- Closes the left front side of a small robot's body, between a floor plate and a deck 39 mm above it.
- Datum: x from the centreline, y from the middle axle (nose at -y), z from the floor's top.
- Both sheets end at x = 67.5 and y = -129, with the corner cut from (57.5, -129) to (67.5, -119).
- Both have 3.4 mm holes at (50, -123) and (60, -50). The floor also has a 4.4 mm hole at (60, -41).
- A hub servo 24 mm wide passes out at y = -90, from the floor up to z = 36.
- A motor mount begins at y = -16.
- A nose hatch 4 mm thick ends at x = 44.8 and needs a face to rest on.
- Load: the robot, 16 N, picked up by this corner of the deck. Hub loads go elsewhere.
- Dry rooms; 5 a year.

The wall joins two sheets and frames two openings, and at five a year a PLA print needs no tooling. It is 4 mm thick and follows the sheets' edge.

It thickens only where screws go, at the nose post and at one inner column. Each has a 4 mm hole on top for an M3 insert and a 2.3 mm pilot below for a floor screw. Two inserts share the 16 N. A 4 mm peg under the column enters the floor's extra hole and locates the wall before the screws go in.

The servo notch is 24.4 mm wide and 36.2 mm high, which leaves a 2.8 mm strip under the deck. Printed top down, that strip lies on the bed and needs no bridge.

At the nose, a ledge 3 mm wide stands 4.1 mm back from the face, so the hatch sits flush. The cut corner has a window 25 mm high, printed on supports.

The part in CadQuery (millimetres):

```python
"""Left wall."""

import cadquery as cq

AXLE_Y = 90  # front and rear axle, from the middle one
HALF_W, NOSE_Y, NOSE_CHAMFER = 67.5, -129, 10
WALL_T = 4
WALL_H = 39
GAP = 0.2  # between printed pieces that are pushed together
WINDOW_X, WINDOW_Y, WINDOW_Z = 58.5, -105, (6, 31)
HATCH_HALF_W, HATCH_LEDGE = 45, 3
COLUMN_D, PEG_D, PEG_H = 8, 4, 2.5
NOSE_POST = (50, -123)
FRONT_COLUMN = (60, -50)
FRONT_PEG = (60, -41)
MOUNT_W = 32
XL_W = 24
XL_HEAD = 9
XL_TAIL = 27
M3_INSERT_D = 4
INSERT_HOLE_H = 6
LARGE_PILOT_D = 2.3
PILOT_DEPTH = 8

window = True

inner, ledge, back = HALF_W - WALL_T, HATCH_HALF_W - HATCH_LEDGE, NOSE_Y + WALL_T + GAP / 2
end = -MOUNT_W / 2 - GAP

wall = (
    cq.Workplane("XY")
    .polyline([
        (HATCH_HALF_W, NOSE_Y), (HALF_W - NOSE_CHAMFER, NOSE_Y), (HALF_W, NOSE_Y + NOSE_CHAMFER),
        (HALF_W, end), (inner, end), (inner, NOSE_Y + 12), (WINDOW_X - 1, back + 2),
        (NOSE_POST[0] + 3, NOSE_Y + 11), (ledge, NOSE_Y + 11), (ledge, back), (HATCH_HALF_W, back),
    ])
    .close()
    .extrude(WALL_H)
)
column = (
    cq.Workplane("XY", origin=(FRONT_COLUMN[0] + 1, (FRONT_COLUMN[1] + FRONT_PEG[1]) / 2, 0))
    .rect(COLUMN_D + 2, COLUMN_D + FRONT_PEG[1] - FRONT_COLUMN[1])
    .extrude(WALL_H)
    .edges("|Z")
    .fillet(3)
)
wall = wall.union(column)

# the hub servo passes here
wall = wall.cut(
    cq.Workplane("XY", origin=(HALF_W, -AXLE_Y, 0))
    .box(3 * WALL_T, XL_W + 2 * GAP, XL_HEAD + XL_TAIL + GAP, centered=(True, True, False))
)
if window:
    wall = wall.cut(
        cq.Workplane("XY", origin=(WINDOW_X, WINDOW_Y - 30, WINDOW_Z[0]))
        .box(20, 30, WINDOW_Z[1] - WINDOW_Z[0], centered=False)
    )

inserts = (
    cq.Workplane("XY", origin=(0, 0, WALL_H))
    .pushPoints([NOSE_POST, FRONT_COLUMN])
    .circle(M3_INSERT_D / 2)
    .extrude(-INSERT_HOLE_H)
)
pilots = (
    cq.Workplane("XY")
    .pushPoints([NOSE_POST, FRONT_COLUMN])
    .circle(LARGE_PILOT_D / 2)
    .extrude(PILOT_DEPTH)
)
peg = (
    cq.Workplane("XY")
    .center(*FRONT_PEG)
    .circle(PEG_D / 2)
    .extrude(-PEG_H)
    .faces("<Z")
    .edges()
    .chamfer(0.5)
)

result = wall.cut(inserts).cut(pilots).union(peg)
```
